A toy robot's track motor needs the first gear of its reduction, fixed on the motor shaft. All distances are from the motor's front face.

- Shaft: 2 mm, ending at 5 mm. A flat 0.6 mm from its centre starts at 1.9 mm.
- The motor's nose ends at 1.7 mm, and the case wall stands at 5.1 mm.
- It drives a 30-tooth wheel: module 0.5, 20° pressure angle, profile shift -0.3, on a shaft 12.5 mm away. The wheel's teeth lie from 2.05 to 4.55 mm.
- Reduction 1.5:1.
- Load: 1.8 mN m at stall; 12,000 rpm free.
- It runs greased in a closed case and must never slip on the shaft.
- Our best moulds hold 0.01 mm on a bore.
- 200,000 a year.

The ratio and the wheel settle the teeth: 30 / 1.5 = 20. A shift of +0.3 balances the wheel's -0.3 and keeps the 12.5 mm centres. I thin each tooth by 0.05 mm for backlash.

At stall the tooth force is only 1.8 / 5 = 0.36 N, so strength decides nothing. I mould it in acetal, which runs quietly with little grease.

The face is 2.7 mm. Starting 0.2 mm off the nose, it covers the whole wheel and ends 0.5 mm short of the wall. That gap takes the stub that the gate leaves on the end face.

Friction alone could creep, so the bore has a flat to carry the torque. The bore is 1.96 mm for the 2 mm shaft, and its flat is 0.02 mm tight. This needs one of the best moulds. A small cone at the mouth guides the shaft in.

CAD program (CadQuery, mm):

```python
"""Motor pinion. z = 0 is its end toward the motor, 1.9 mm from the motor's front face; z points away from the motor."""

import math
import cadquery as cq

MODULE, SHIFT, BACKLASH = 0.5, 0.3, 0.1
MOTOR_TEETH = 20
MOTOR_PINION_FACE = 2.7
MOTOR_SHAFT = 2
MOTOR_SHAFT_FLAT = 0.6


def polar(r, angle):
    return r * math.cos(math.radians(angle)), r * math.sin(math.radians(angle))


def turned(*corners):
    """A profile of (radius, z), revolved."""
    return cq.Workplane("XZ").polyline(corners).close().revolve(360, (0, 0, 0), (0, 1, 0))


def gear_outline(teeth, module=MODULE, shift=0.0, backlash=BACKLASH):
    """Involute teeth of 20 degrees, one of them on +x."""
    pitch = module * teeth / 2
    base, tip, root = pitch * math.cos(math.radians(20)), pitch + module * (1 + shift), pitch - module * (1.25 - shift)
    involute = lambda r: math.tan(a := math.acos(min(base / r, 1))) - a
    thick = module * (math.pi / 2 + 2 * shift * math.tan(math.radians(20))) - backlash / 2
    half = lambda r: math.degrees(thick / 2 / pitch + involute(pitch) - involute(r))
    start = max(base, root)
    middle = (start + tip) / 2
    outline = cq.Workplane("XY").moveTo(*polar(root, -half(root)))
    for k in range(teeth):
        angle = 360 * k / teeth
        low, mid, high = [[polar(r, angle + side * half(r)) for side in (-1, 1)] for r in (start, middle, tip)]
        if k > 0:
            outline = outline.lineTo(*polar(root, angle - half(root)))
        if start > root:
            outline = outline.lineTo(*low[0])
        outline = outline.threePointArc(mid[0], high[0]).lineTo(*high[1]).threePointArc(mid[1], low[1])
        if start > root:
            outline = outline.lineTo(*polar(root, angle + half(root)))
    return outline.close()


# the flat carries the torque
bore_radius = MOTOR_SHAFT / 2 - 0.02
flat = MOTOR_SHAFT_FLAT - 0.02
flat_half = math.sqrt(bore_radius**2 - flat**2)
bore = (
    cq.Workplane("XY")
    .moveTo(flat, -flat_half)
    .lineTo(flat, flat_half)
    .threePointArc((-bore_radius, 0), (flat, -flat_half))
    .close()
    .extrude(MOTOR_PINION_FACE)
)

result = (
    gear_outline(MOTOR_TEETH, shift=SHIFT)
    .extrude(MOTOR_PINION_FACE)
    .cut(bore)
    .cut(turned((0, 0), (MOTOR_SHAFT / 2 + 0.2, 0), (0.5, 0.5), (0, 0.5)))
)
```
